A lift with 100 mm of stroke reports both its ends through two slotted light sensors, in dry air up to 80 °C, and needs one flag to cut their beams; 150 lifts are built a year. The flag rides at 42 mm/s on the front face of a plate 18 mm high, with M3 threads 12 and 21 mm beside the sensors' midline and 3.5 mm below the top edge; the sensors' slots are 5 mm wide, open 6.5 mm in front of this face and end at 16 mm. With the lift at its lowest, the beams lie 15 mm below and 97 mm above the plate's top edge, and each must stay cut from 3 mm before the end of the stroke to 3 mm past it.

Nothing loads the flag, so it is an angle of 1.5 mm 304 sheet, laser-cut and folded once. It needs no coating.

The blade stands on the sensors' midline with 1.75 mm of air on each side. It reaches 14.5 mm forward, which puts it 8 mm into the slot and 1.5 mm short of its floor.

Its height does the timing. At 18 mm, flush with the plate, the lower edge cuts the lower beam with 3 mm of travel left, and the upper edge cuts the other beam at 97 mm. Three millimetres past either end, the beams still fall on the blade, 12 and 6 mm below its top, so the signal does not drop out at the stops.

The foot is 26 mm long, to one side only, and has 3.4 mm holes for the two screws.

The model, in FreeCAD:

```python
"""Limit flag."""

import math

import FreeCAD as App
import Part
from FreeCAD import Vector

FRONT = Vector(0, -1, 0)
CLEAR = {3: 3.4, 4: 4.5, 5: 5.5, 6: 6.6, 8: 9}
LIFTING_T = 18
DECK_T = 7
FLAG_T = 1.5
FLAG_FOOT = 26
FLAG_BLADE = 14.5
FLAG_HOLES = (12, 21)

t = FLAG_T

# The bend: both arcs share one centre
bend = Vector(1.5 * t, -2 * t, 0)
diagonal = Vector(-math.sqrt(0.5), math.sqrt(0.5), 0)

p1 = Vector(FLAG_FOOT, 0, 0)
p2 = Vector(bend.x, 0, 0)
p3 = Vector(-t / 2, bend.y, 0)
p4 = Vector(-t / 2, -FLAG_BLADE, 0)
p5 = Vector(t / 2, -FLAG_BLADE, 0)
p6 = Vector(t / 2, bend.y, 0)
p7 = Vector(bend.x, -t, 0)
p8 = Vector(FLAG_FOOT, -t, 0)

profile = Part.Wire([
    Part.LineSegment(p1, p2).toShape(),
    Part.Arc(p2, bend + diagonal * (2 * t), p3).toShape(),
    Part.LineSegment(p3, p4).toShape(),
    Part.LineSegment(p4, p5).toShape(),
    Part.LineSegment(p5, p6).toShape(),
    Part.Arc(p6, bend + diagonal * t, p7).toShape(),
    Part.LineSegment(p7, p8).toShape(),
    Part.LineSegment(p8, p1).toShape(),
])
flag = Part.Face(profile).extrude(Vector(0, 0, -LIFTING_T))

holes = [Part.makeCylinder(CLEAR[3] / 2, t, Vector(x, 0, -DECK_T / 2), FRONT) for x in FLAG_HOLES]
flag = flag.cut(holes)

result = flag
Part.show(result)
```
